This part stands a drone's receiver mast upright on a small plate. The mast is a 4 mm carbon rod whose lower end rests on the plate.

- The plate is 2.28 mm thick and has two 2.7 mm holes, 5 mm ahead of and behind the rod's axis. M2.5 screws from below reach 5.7 mm above it.
- A knock of 5 N sideways, 155 mm above the plate, must not loosen the rod or tilt it.
- The rod is set square to the airframe in a jig, and must stay still until its joint is firm.
- A cable winds round the mast. Up to 30 mm above the plate, stay within 18 mm diameter.
- A compass hangs above, so no magnetic material in the part. Ten a year.

A carbon rod can't be threaded and crushes under a point load, so it is bonded. The foot gives it a 4.1 mm bore over 29 mm: about 360 mm² of joint, with a thin gap for epoxy. An M3 set screw, 6 mm up, only steadies the rod while the epoxy cures. It pushes the rod against the far side of the bore, so at that height the gap runs from nothing to 0.1 mm.

The foot is round, so it is turned from 6061-T6 bar, then tapped in a jig. Its base is 15 mm across, which leaves 1.25 mm outside the two M2.5 threads. They are threaded 6.5 mm deep for screws that reach 5.7 mm.

The full diameter continues to 12 mm, past the ends of the 8 mm drillings. Above that the foot tapers to 8.5 mm at the tip, since the bending moment falls with height. The set screw enters at right angles to the line of the threads, so the holes don't meet.

The model, in OpenSCAD:

```openscad
// Mast foot.

$fn = 96;

M25 = 2.5;
M3 = 3;
TAP_DRILL = 2.05;  // for M2.5
ROD_BORE = 4.1;
FOOT_D = 15;
FOOT_TIP = 8.5;
FOOT_H = 29;
FOOT_BAND = 12;
FOOT_SCREWS = 10;
FOOT_SET = 6;
FOOT_THREAD = 6.5;
FOOT_DRILL = 8;
eps = 0.01;

function polar(diameter, count, start = 0) =
    [for (k = [0 : count - 1])
        let (a = start + k * 360 / count)
        diameter / 2 * [cos(a), sin(a)]];

// A tapped blind hole from z = 0 downward.
module blind_thread(size, thread, drill) {
    core = TAP_DRILL / 2;
    rotate_extrude()
        polygon([
            [0, eps], [size / 2, eps], [size / 2, -thread],
            [core, -thread], [core, -drill], [0, -drill - 0.6 * core]
        ]);
}

module foot() {
    difference() {
        rotate_extrude()
            polygon([
                [ROD_BORE / 2, 0], [FOOT_D / 2, 0], [FOOT_D / 2, FOOT_BAND],
                [FOOT_TIP / 2, FOOT_H], [ROD_BORE / 2, FOOT_H]
            ]);
        for (p = polar(FOOT_SCREWS, 2, 90))
            translate(p)
                rotate([180, 0, 0])
                    blind_thread(M25, FOOT_THREAD, FOOT_DRILL);
        translate([0, 0, FOOT_SET])
            rotate([0, 90, 0])
                cylinder(d = M3, h = FOOT_D);
    }
}

foot();
```
